A bath mixer has a four-armed handle on each valve, gripped with wet, soapy hands.

1. The valve's spindle has a 20-tooth spline, 8 mm over the teeth and 11.5 mm long, with an M5 hole 9 mm deep in its end. The end stands 30 mm in front of the barrel.
2. A fixed sleeve round the spindle ends 20.5 mm in front of the barrel. The handle must not rub on it.
3. A snap-in button closes the front: a hollow 13 mm peg, 10.8 mm inside and 11 mm long, with barbs that need a 13.8 mm groove from 8.5 to 11.5 mm below the front face.
4. A hard hand applies 6 N·m.
5. Other controls nearby limit the sweep to 45 mm radius.
6. It must come off from the front, with the mixer on the wall.
7. 40,000 a year; chromed, solid to the touch.

Solid round arms at this number suit hot forging: brass CW617N, parted through the arms, then bored from both ends, broached and chromed.

The arms end in 13 mm balls centred 31 mm out, so the sweep is 37.5 mm. If one ball takes the whole 6 N·m, it sees 194 N. Near the hub, 18 mm further in, the 8 mm neck bears about 194 × 18 / 50 = 70 MPa.

The hub is 27 mm long. Its splined socket is 9 mm deep, with a wider ring at the bottom for the broach's chips. When the spindle's end meets the socket's floor, the hub stands 0.5 mm clear of the sleeve. The floor is 5 mm thick with a 5.5 mm hole, so an M5x12 screw reaches 7 mm into the spindle. Above it, a 13 mm pocket takes the screw's head and the button's peg, with the groove for the barbs.

The part in FreeCAD (millimetres):

```python
"""Cross handle. Z points out of the wall, from the hub's back, which stands 21 mm in front of the barrel."""

import math
import FreeCAD as App
import Part
from FreeCAD import Vector

SPLINE_D = 8
SPLINE_ROOT = 7
SPLINE_TEETH = 20
SPLINE_PLAY = 0.05
HUB_L, ARMS, ARM_Z, ARM_R, ARM_BALL, ARM_NECK, ARM_WAIST = 27, 4, 18.5, 31, 6.5, 4, 15
HUB = [(8.4, 0), (9.2, 5, 8), (12.6, ARM_Z, 12), (9.4, HUB_L)]
SOCKET_L, HUB_FLOOR, POCKET_D, SCREW_HOLE = 9, 5, 13, 5.5
CHIP_D, CHIP_L = 8.5, 1.5  # room for the broach's chips under the spline
CATCH_Z = 8.5
CATCH_L = 3
CATCH_D = 13.8

ORIGIN = Vector(0, 0, 0)
Y_AXIS = Vector(0, 1, 0)
Z_AXIS = Vector(0, 0, 1)


def outline(points):
    """A face through corners (x, y), or (x, y, radius) where they are rounded."""
    corners = [Vector(p[0], 0, p[1]) for p in points]
    bends = []
    for i, (x, y, *radius) in enumerate(points):
        corner = corners[i]
        if not radius:
            bends.append([corner])
            continue
        r = radius[0]
        back = (corners[i - 1] - corner).normalize()
        ahead = (corners[(i + 1) % len(corners)] - corner).normalize()
        half = back.getAngle(ahead) / 2
        reach = r / math.tan(half)
        middle = corner + (back + ahead).normalize() * (r / math.sin(half) - r)
        bends.append([corner + back * reach, middle, corner + ahead * reach])
    edges = []
    for i, bend in enumerate(bends):
        if len(bend) == 3:
            edges.append(Part.Arc(*bend).toShape())
        edges.append(Part.LineSegment(bend[-1], bends[(i + 1) % len(bends)][0]).toShape())
    return Part.Face(Part.Wire(edges))


def turned(side):
    """A solid about Z, from its side."""
    profile = outline(side + [(0, side[-1][1]), (0, side[0][1])])
    return profile.revolve(ORIGIN, Z_AXIS, 360)


def rod(d, z0, z1):
    return Part.makeCylinder(d / 2, z1 - z0, Vector(0, 0, z0))


def club(neck, ball, waist, length):
    """An arm along Z that swells from its neck into a ball."""
    lean = math.radians(14)
    joint = Vector(ball * math.cos(lean), 0, length - ball * math.sin(lean))
    middle = (math.pi / 2 - lean) / 2
    foot = Vector(neck + 0.6, 0, 0)
    tip = Vector(0, 0, length + ball)
    swell = Part.BSplineCurve()
    swell.interpolate(
        Points=[foot, Vector(neck, 0, waist), joint],
        InitialTangent=Vector(-0.05, 0, 1),
        FinalTangent=Vector(math.sin(lean), 0, math.cos(lean)),
    )
    on_ball = Vector(ball * math.cos(middle), 0, length + ball * math.sin(middle))
    profile = Part.Wire([
        Part.LineSegment(ORIGIN, foot).toShape(),
        swell.toShape(),
        Part.Arc(joint, on_ball, tip).toShape(),
        Part.LineSegment(tip, ORIGIN).toShape(),
    ])
    return Part.Face(profile).revolve(ORIGIN, Z_AXIS, 360)


def spline_points(play=0.0):
    """The corners of the 20-tooth tap spline."""
    pitch = 2 * math.pi / SPLINE_TEETH
    tooth = [(SPLINE_ROOT, -0.5), (SPLINE_D, -0.24), (SPLINE_D, 0.24)]
    return [
        Vector((d / 2 + play) * math.cos((k + f) * pitch), (d / 2 + play) * math.sin((k + f) * pitch), 0)
        for k in range(SPLINE_TEETH)
        for d, f in tooth
    ]


def handle_outside():
    handle = turned(HUB).rotated(ORIGIN, Z_AXIS, 45)
    arm = club(ARM_NECK, ARM_BALL, ARM_WAIST, ARM_R).rotated(ORIGIN, Y_AXIS, 90).translated(Vector(0, 0, ARM_Z))
    for k in range(ARMS):
        angle = 360 / ARMS * k
        # the seam lies around the point where the arm leaves the hub
        x, y = 12 * math.cos(math.radians(angle)), 12 * math.sin(math.radians(angle))
        around = App.BoundBox(x - 5.5, y - 5.5, ARM_Z - 5.5, x + 5.5, y + 5.5, ARM_Z + 5.5)
        handle = handle.fuse(arm.rotated(ORIGIN, Z_AXIS, angle))
        seam = [e for e in handle.Edges if around.isInside(e.BoundBox)]
        handle = handle.makeFillet(1.5, seam)
    return handle


SPLINE_MOUTH = [(SPLINE_D / 2 + 0.4, 0), (SPLINE_ROOT / 2, 0.9)]

corners = spline_points(SPLINE_PLAY)
# the spline ends where the room for the chips begins
socket = Part.Face(Part.makePolygon(corners + corners[:1])).extrude(Vector(0, 0, SOCKET_L - CHIP_L))

result = (
    handle_outside()
    .cut(socket)
    .cut(turned(SPLINE_MOUTH))
    .cut(rod(CHIP_D, SOCKET_L - CHIP_L, SOCKET_L))
    .cut(rod(SCREW_HOLE, 0, HUB_L))
    .cut(rod(CATCH_D, HUB_L - CATCH_Z - CATCH_L, HUB_L - CATCH_Z))
    .cut(rod(POCKET_D, SOCKET_L + HUB_FLOOR, HUB_L))
)
Part.show(result)
```
